In a pool cleaner this wheel gathers the strokes of a rocking vane into slow rotation, 15 degrees a beat, and drives the first gear. It turns on a 6 mm steel shaft; along that axis, from the vane's middle, an acetal clutch hub 14.4 mm across ends at 38 mm, and its three sprung hooks press along the axis between radii of 11 and 14.6 mm, with their tips free to reach 38.5 mm. An acetal leaf from 35.4 to 40.4 mm stops it turning back at a radius of 16.5 mm, a cradle 15.8 mm across lies under it at 41 to 44 mm during assembly, and a thrust face stands at 53 mm. The driven acetal gear has 38 teeth of module 1, 20 degrees, shifted -0.3, 25 mm away, with its face from 47 to 51.8 mm. Torque reaches 0.16 N m, in water; 30,000 a year.

Both ratchet partners are acetal, and acetal wears on itself, so the drum is nylon. One moulding carries everything, and no joint has to pass torque.

A gain of 15 degrees means 24 teeth. The hooks work in saw teeth 0.9 mm deep on the face, and the leaf in teeth 1 mm deep on the 35 mm rim. The face teeth's driving sides lean 20 degrees, so that the hooks can ride out in a jam.

An axis distance of 25 mm with 38 teeth leaves 12 for the pinion. A shift of +0.3 keeps them from being undercut and matches the gear's -0.3. At 0.16 N m a tooth bears 27 N. Nylon swells in water, so the pinion is moulded 2% small and soaks to size.

A ring-shaped recess leaves walls of about 1.5 mm in the neck, so that it cools evenly. As drawn, the hub ends 0.1 mm from the thrust face; the hooks press it home.

CAD program (CadQuery, mm):

```python
"""Ratchet drum. A disc with the leaf's teeth on its rim and the hooks' on its face, a neck and a pinion; the hooks keep its hub against the thrust face."""

import math
import cadquery as cq

DRAFT = 1
PLAY = 0.2  # running clearance of moulded pieces, on the diameter for shafts
OSC_X = -10
OSC_Z = 62
OSC_SHAFT_D = 6
RATCHET_TEETH, RATCHET_R, RATCHET_DEPTH = 24, 17.5, 1
RATCHET_PITCH = 360 / RATCHET_TEETH
DRUM_Y, DRUM_NECK_D, DRUM_NECK_Y, DRUM_HUB_D, DRUM_END = (36.9, 40), 15, 45.2, 9.4, 52.9
NOTCH_R, NOTCH_DEPTH, NOTCH_SLOPE, NOTCH_LAND = (10.4, 15.4), 0.9, 20, 1.8  # the face teeth; slope from the axis and lands in degrees
PAWL_R = (10.9, 14.9)
CLUTCH_HUB_R = 7.2
CLUTCH_Y = (32.65, 38)
CATCH_AT = 172
MODULE = 1
PRESSURE = 20
SHIFT = 0.3
DEDENDUM = 1.4
BACKLASH = 0.24
ROOT_ROUND = 0.6
DRUM_PINION = 12
SHORT_WHEEL = 38
SHORT_PINION = 11
LONG_WHEEL = 38
NYLON_SWELL = 1.02  # the drum grows so much in the pool; its pinion is moulded so much smaller, and soaks to size
FIRST_STAGE = (47, 51.8)
LONG_AT = (0, 88.5)


def tan(degrees):
    return math.tan(math.radians(degrees))


def around(radius, degrees, centre=(0, 0)):
    return (centre[0] + radius * math.cos(math.radians(degrees)), centre[1] + radius * math.sin(math.radians(degrees)))


def heading(a, b):
    return math.degrees(math.atan2(b[1] - a[1], b[0] - a[0]))


def crossing(a, ra, b, rb, side):
    """The point that lies ra from a and rb from b, to the left (1) or right (-1) of the line."""
    d = math.dist(a, b)
    return around(ra, heading(a, b) + side * math.degrees(math.acos((ra * ra + d * d - rb * rb) / (2 * ra * d))), a)


def turned(points):
    """The solid that a profile of (radius, z) sweeps round an upright axis."""
    return cq.Workplane("XZ").polyline(points).close().revolve(360, (0, 0, 0), (0, 1, 0))


SHORT_AT = crossing((OSC_X, OSC_Z), MODULE * (DRUM_PINION + SHORT_WHEEL) / 2, LONG_AT, MODULE * (SHORT_PINION + LONG_WHEEL) / 2, -1)
DRUM_MESH = -heading((OSC_X, OSC_Z), SHORT_AT)


def wedge(radii, profile):
    """A tooth, or a gap between teeth, on a face: its profile of (degrees, z) runs out between two radii."""
    return cq.Solid.makeLoft([cq.Wire.makePolygon([(r, r * tan(a), z) for a, z in profile], close=True) for r in radii], True)


def slope_angle(height):
    """The degrees that the driving face of a face tooth leans over that height."""
    return math.degrees(height * tan(NOTCH_SLOPE) / (sum(PAWL_R) / 2))


def saw_teeth(before, after, at):
    """Ratchet teeth: at each steep face, the first of them at that angle, the radius steps from before to after."""
    return [around(r, at + k * RATCHET_PITCH) for k in range(RATCHET_TEETH) for r in (before, after)]


def half_tooth(teeth, shift, radius, thinner):
    """Half the angle that an involute tooth fills at that radius."""
    alpha = math.radians(PRESSURE)
    roll = math.acos(min(MODULE * teeth / 2 * math.cos(alpha) / radius, 1))
    return math.degrees((math.pi / 2 + 2 * shift * math.tan(alpha) - thinner / MODULE) / teeth + math.tan(alpha) - alpha - math.tan(roll) + roll)


def gear_outline(teeth, shift, phase, thinner=BACKLASH / 2):
    """Involute teeth with fully rounded roots, the first of them centred at phase."""
    pitch = MODULE * teeth / 2
    root, tip = pitch + (shift - DEDENDUM) * MODULE, pitch + (shift + 1) * MODULE
    blend = root + ROOT_ROUND * MODULE
    start = max(blend, pitch * math.cos(math.radians(PRESSURE)))
    half = (start + tip) / 2
    foot, waist, crest = (half_tooth(teeth, shift, r, thinner) for r in (start, half, tip))
    outline = cq.Workplane("XY").moveTo(*around(blend, phase - foot))
    for k in range(teeth):
        middle = phase + 360 * k / teeth
        outline = (
            outline.lineTo(*around(start, middle - foot))
            .threePointArc(around(half, middle - waist), around(tip, middle - crest))
            .lineTo(*around(tip, middle + crest))
            .threePointArc(around(half, middle + waist), around(start, middle + foot))
            .lineTo(*around(blend, middle + foot))
            .threePointArc(around(root, middle + 180 / teeth), around(blend, middle + 360 / teeth - foot))
        )
    return outline.close().val()


(low, high), lean, floor, bore = DRUM_Y, slope_angle(NOTCH_DEPTH), CLUTCH_Y[1] + 0.6, (OSC_SHAFT_D + PLAY) / 2
pilot, draw = CLUTCH_HUB_R + 0.15, (DRUM_END - floor) / 2 * tan(0.55)
notch = wedge(NOTCH_R, [(lean + NOTCH_LAND - RATCHET_PITCH, low), (-NOTCH_LAND, low + NOTCH_DEPTH), (0, low + NOTCH_DEPTH), (lean, low)])
notches = cq.Compound.makeCompound([notch.moved(cq.Location((0, 0, 0), (0, 0, 1), k * RATCHET_PITCH)) for k in range(RATCHET_TEETH)])

disc = (
    cq.Workplane("XY", origin=(0, 0, low))
    .polyline(saw_teeth(RATCHET_R - RATCHET_DEPTH, RATCHET_R, CATCH_AT + RATCHET_PITCH / 2))
    .close()
    .extrude(high - low)
)
neck = turned([(0, high), (DRUM_NECK_D / 2, high), (DRUM_NECK_D / 2 - (DRUM_NECK_Y - high) * tan(DRAFT), DRUM_NECK_Y), (0, DRUM_NECK_Y)])
pinion = (
    cq.Workplane(obj=gear_outline(DRUM_PINION, SHIFT, DRUM_MESH).scale(1 / NYLON_SWELL))
    .toPending()
    .extrude(FIRST_STAGE[1] + 0.4 - DRUM_NECK_Y)
    .translate((0, 0, DRUM_NECK_Y))
)
hub = cq.Workplane("XY", origin=(0, 0, FIRST_STAGE[1])).circle(DRUM_HUB_D / 2).extrude(DRUM_END - FIRST_STAGE[1])

result = (
    disc.union(neck)
    .union(pinion)
    .union(hub)
    .cut(notches)
    .cut(turned([(0, low), (pilot + 0.4, low), (pilot, low + 0.4), (pilot, floor), (0, floor)]))
    .cut(turned([(bore + 1.5, floor), (bore + 2.9, floor), (bore + 2.8, DRUM_NECK_Y - 2), (bore + 1.6, DRUM_NECK_Y - 2)]))
    .cut(turned([(0, floor), (bore + 0.5, floor), (bore + draw - 0.03, floor + 0.5), (bore - 0.03, (floor + DRUM_END) / 2), (bore + draw - 0.03, DRUM_END), (0, DRUM_END)]))
)
```
